One casing closes the motor end of each turbomolecular pump (1,500 a year), holds foreline vacuum and carries away up to 170 W with 100 l/h of water at 6 bar. From its joint face outward it takes a 48 mm motor stator at −13 to 1 mm inside a spigot that enters a 62 mm bore, a 22 mm bearing in rubber (26 mm seat) at 15 to 26 mm, an M30 × 1 left-handed retainer to 33 mm, 39.5 mm oil felts to 44 mm and an M52 × 1 cover to 50 mm. It also takes four M5 screws on a 98 mm circle, four M5 feet holes on 88 mm, two G 1/4 ports for 12 mm studs, an M4 earth screw and a 31 mm square connector, whose phase and sensor leads need separate ways and room for slack; wicks must return oil from behind the bearing, and a 3 mm baffle, glued into a 45 mm bore at 7.5 to 10.5 mm, shuts that oil off from the motor.

Water touches this casing directly, so it is 304L, turned from bar, then drilled and milled. The motor and bearing bores open to opposite ends and must be held in line.

Four 5 mm water ways lie 37 mm from the joint face. They lean 32° from the two ports and meet in pairs, ringing the oil chamber behind 3.5 mm of wall. They open only into the ports, so no drilled end needs a plug. At 170 W the water warms by 170/(0.0278 × 4,186) = 1.5 K. The ports are tapped 13.5 mm deep, which clears a 12 mm stud.

Behind the connector, a bore 18 mm wide and 35 mm deep holds the leads' slack. Two 7 mm ducts join it to the motor, one for each bundle, and leave 1.5 mm to the bearing seat. Only 1 mm parts the lead room from the oil chamber.

A shallow channel holds the felt behind the bearing, and four 3 mm holes take the return wicks.

The part in build123d (millimetres):

```python
"""Motor base."""

from math import cos, radians
from build123d import *

EDGE = 0.5  # usual chamfer
SLIP = 0.06
GLAND = 1.5
GLAND_W = 2.7
M3, M4, M5, M5_CLEAR = 3, 4, 5, 5.5
FOOT = (Align.CENTER, Align.CENTER, Align.MIN)
BOSS_D = 62
PORT_SEAL_D = 23.5  # seat of the seal under the connector
BASE_D, BASE_L, COVER_D = 110, 50, 52
BASE_HOLES, SINK_D, SINK = PolarLocations(49, 4, 30).locations, 9.5, 7
FEET_HOLES, FEET_TAP, FEET_MOUTH = PolarLocations(44, 4, 45).locations, 8, 6  # M5, for feet or an air cooler
WATER_Z, WATER_Y, WATER_SPOT, WATER_MOUTH = 37, 53.5, 21, 14
G14 = 13.16
G14_CORE = 11.8
WATER_TAP = 13.5
WATER_DEPTH = 16
WAY_D, WAY_ANGLE, WAY_Y = 5, 32, 49  # four ways, drilled through the ports, ring the oil reservoir
WAY_L = WAY_Y / cos(radians(WAY_ANGLE))
PLUG_Z, PLUG_X, PLUG_FLAT, PLUG_PITCH, PLUG_TAP = 23, 52.5, 33, 24.6, 7  # seat of the connector
EARTH_ANGLE, EARTH_TAP = 202, 7  # M4, for the earth lead
BOSS_L, MOTOR_D, MOTOR_SEAT, WINDING_ROOM_D, WINDING_ROOM = 14, 48, 1, 45, 10.5
LEAD_D, LEAD_L, LEAD_MOUTH = 18, 35, 18.6  # the lead room, behind the connector, takes the leads' slack
DUCTS, DUCT_D, DUCT_TOP = PolarLocations(18, 2, 165, 60).locations, 7, 24  # from there to the winding: one for the phases, one for the sensors
BEARING_D = 22
BEARING_W = 7
DAMPER_T = 2
DAMPER_BORE = 18
SEAT_D, SEAT_Z = BEARING_D + 2 * DAMPER_T, 15
RETAINER_D = 30
RETAINER_L = 7
RETAINER_Z = SEAT_Z + BEARING_W + 2 * DAMPER_T
SUMP_D, SUMP_Z, COVER_L = 40, RETAINER_Z + RETAINER_L, 6
COVER_Z = BASE_L - COVER_L
CATCH_D, CATCH_Z, CHANNEL_L, CHANNEL_W = 24, 13.2, 43, 12  # room for the felt that catches the oil behind the bearing
RETURN_D, RETURN_HOLES = 3, GridLocations(6, 35.5, 2, 2).locations  # wicks lead it back to the reservoir
BASE_GLAND = (BOSS_D - 2 * GLAND, BOSS_D, -4.2, GLAND_W)
BASE_RELIEFS = [(RETAINER_D + 0.4, RETAINER_D, RETAINER_Z, 1.5), (COVER_D + 0.4, COVER_D, COVER_Z, 1.5)]
BASE_OUT = [(BOSS_D - SLIP, -BOSS_L, EDGE), (BOSS_D - SLIP, 0), (BASE_D, 0, EDGE), (BASE_D, BASE_L, EDGE)]
BASE_IN = [(MOTOR_D, -BOSS_L, EDGE), (MOTOR_D, MOTOR_SEAT), (WINDING_ROOM_D, MOTOR_SEAT), (WINDING_ROOM_D, WINDING_ROOM),
           (CATCH_D, WINDING_ROOM), (CATCH_D, CATCH_Z), (DAMPER_BORE, CATCH_Z), (DAMPER_BORE, SEAT_Z), (SEAT_D, SEAT_Z), (SEAT_D, RETAINER_Z, EDGE),
           (RETAINER_D, RETAINER_Z), (RETAINER_D, SUMP_Z), (SUMP_D, SUMP_Z), (SUMP_D, COVER_Z), (COVER_D, COVER_Z),
           (COVER_D, BASE_L, 0.3)]
POINT = 0.3


def radial(angle, radius, z):
    """A plane on the pump's side, its z outward and its y upward."""
    out = Vector(1, 0, 0).rotate(Axis.Z, angle)
    return Plane(origin=out * radius + (0, 0, z), x_dir=out.rotate(Axis.Z, 90), z_dir=out)


PLUG_FACE = radial(180, PLUG_X, PLUG_Z)
EARTH_FACE = radial(EARTH_ANGLE, BASE_D / 2, PLUG_Z)
WATER_FACES = [radial(angle, WATER_Y, WATER_Z) for angle in (270, 90)]
WAY_FACES = [Plane(radial(port, WAY_Y, WATER_Z).origin, z_dir=radial(port + lean, 0, 0).z_dir)
             for port in (270, 90) for lean in (-WAY_ANGLE, WAY_ANGLE)]
PLUG_HOLES = GridLocations(PLUG_PITCH, PLUG_PITCH, 2, 2).locations


def turned(outside, inside=None):
    """The solid of revolution between two contours."""
    corners = outside + (inside or [(0, outside[0][1]), (0, outside[-1][1])])[::-1]
    with BuildPart() as body:
        with BuildSketch(Plane.XZ) as section:
            Polygon(*[(d / 2, z) for d, z, *_ in corners], align=None)
            for d, z, size in (c for c in corners if len(c) == 3):
                chamfer(section.vertices().sort_by_distance((d / 2, z, 0))[0], size)
        revolve(axis=Axis.Z)
    return body.part


def ring(d, bore, length, edge=None):
    broken = (edge,) if edge else ()
    return turned(*[[(size, 0, *broken), (size, length, *broken)] for size in (d, bore)])


def groove(root, mouth, z, width):
    return Pos(Z=z) * ring(max(root, mouth), min(root, mouth), width)


way = turned([(0, -WAY_L - POINT * WAY_D), (WAY_D, -WAY_L), (WAY_D, 0)], [(0, 0)])
with BuildPart() as base:
    add(turned(BASE_OUT, BASE_IN))
    add([groove(*g) for g in (BASE_GLAND, *BASE_RELIEFS)], mode=Mode.SUBTRACT)
    with Locations((0, 0, BASE_L)):
        with Locations(*BASE_HOLES):
            CounterBoreHole(M5_CLEAR / 2, SINK_D / 2, SINK)
        with Locations(*FEET_HOLES):
            CounterSinkHole(M5 / 2, FEET_MOUTH / 2, FEET_TAP, 90)
    with Locations(*WATER_FACES):
        Cylinder(WATER_SPOT / 2, BASE_D / 2 - WATER_Y + 1, align=FOOT, mode=Mode.SUBTRACT)
        CounterSinkHole(G14 / 2, WATER_MOUTH / 2, WATER_TAP, 90)
        Hole(G14_CORE / 2, WATER_DEPTH)
    with Locations(*WAY_FACES):
        add(way, mode=Mode.SUBTRACT)
    with Locations(PLUG_FACE):
        Box(BASE_D, PLUG_FLAT, BASE_D / 2, align=FOOT, mode=Mode.SUBTRACT)
        CounterBoreHole(LEAD_D / 2, PORT_SEAL_D / 2, GLAND, LEAD_L)
        with Locations((0, 0, -GLAND)):
            CounterSinkHole(LEAD_D / 2, LEAD_MOUTH / 2, GLAND, 90)
        with Locations(*PLUG_HOLES):
            Hole(M3 / 2, PLUG_TAP)
    with Locations(*DUCTS):
        Cylinder(DUCT_D / 2, DUCT_TOP, align=FOOT, mode=Mode.SUBTRACT)
    with BuildSketch(Plane.XY.offset(WINDING_ROOM)):
        SlotOverall(CHANNEL_L, CHANNEL_W, rotation=90)
    extrude(amount=CATCH_Z - WINDING_ROOM, mode=Mode.SUBTRACT)
    with Locations((0, 0, SUMP_Z)), Locations(*RETURN_HOLES):
        Hole(RETURN_D / 2, SUMP_Z - CATCH_Z)
    with Locations(EARTH_FACE):
        Hole(M4 / 2, EARTH_TAP)

result = base.part
```
